A centrifuge's spindle comes up through a hole in the bowl's floor, and the motor and mains electronics lie right below. Up to 154 ml of spilled sample can stand about 2.6 mm deep in the bowl. Design the part that keeps it there.

Heights count from the floor's upper face. The floor is 0.91 mm stainless sheet with a 96 mm hole. The drive head, 42 mm across, starts at 10 mm and turns at 4,400 rpm; it may sway 4 mm sideways and must never touch your part. Above it the rotor's hub begins at 27 mm. The motor's top face is 8 mm below the floor, and its neck, 40 mm across, ends 2 mm above it. In assembly the bowl is lowered over the drive head with your part already in it. Some air must still pass. It is wiped with 70% ethanol. 3,000 a year.

A rubber collar that grips the sheet needs no screws or sealant, and EPDM stands ethanol. Its lower lip is 2 mm thick. The upper lip dips 0.4 mm into the sheet's place, so it presses on the floor all round and seals.

From there a thin cone rises to a collar 14 mm above the floor, about five times the depth of the spill. The collar's top stands 4 mm above the lower end of the drive head, so a low splash has no straight way in. Its bore is 52 mm there, which leaves 5 mm round the head: enough for the sway, for the air, and for lowering the bowl over the head.

The underside stays within 3 mm of the floor and clears the motor. The shape is fully round with fairly even walls and one shallow groove, so the rubber can be pulled off its core.

The model, in build123d:

```python
"""Motor boot. Grips the hole of the bowl and stands up round the drive head, so that spills stay in the bowl."""

from build123d import *

THIN = 0.91
BOWL_HOLE = 48


def turned(profile):
    """A solid of revolution about z, from (radius, height) corners; a third number rounds that corner."""
    with BuildPart() as part:
        with BuildSketch(Plane.XZ):
            add(rounded(profile))
        revolve(axis=Axis.Z)
    return part.part


def rounded(corners):
    """A polygon; a third number rounds that corner."""
    with BuildSketch() as outline:
        add(Face(Wire.make_polygon([c[:2] for c in corners])).located(Location()))
        for x, y, r in (c for c in corners if len(c) > 2):
            fillet(outline.vertices().sort_by_distance((x, y, 0))[0], r)
    face = outline.face()
    return face if face.normal_at().Z > 0 else -face


r, grip = BOWL_HOLE, 0.4

result = turned([(r + 6, -grip), (r + 6, 2, 1), (30.5, 6, 3), (28, 14), (26, 14), (28.7, 4.2, 3), (r - 2, 0.8), (r - 2, -THIN - 2, 1), (r + 4, -THIN - 2), (r + 4, -THIN),
               (r + grip, -THIN), (r + grip, 0)])
```
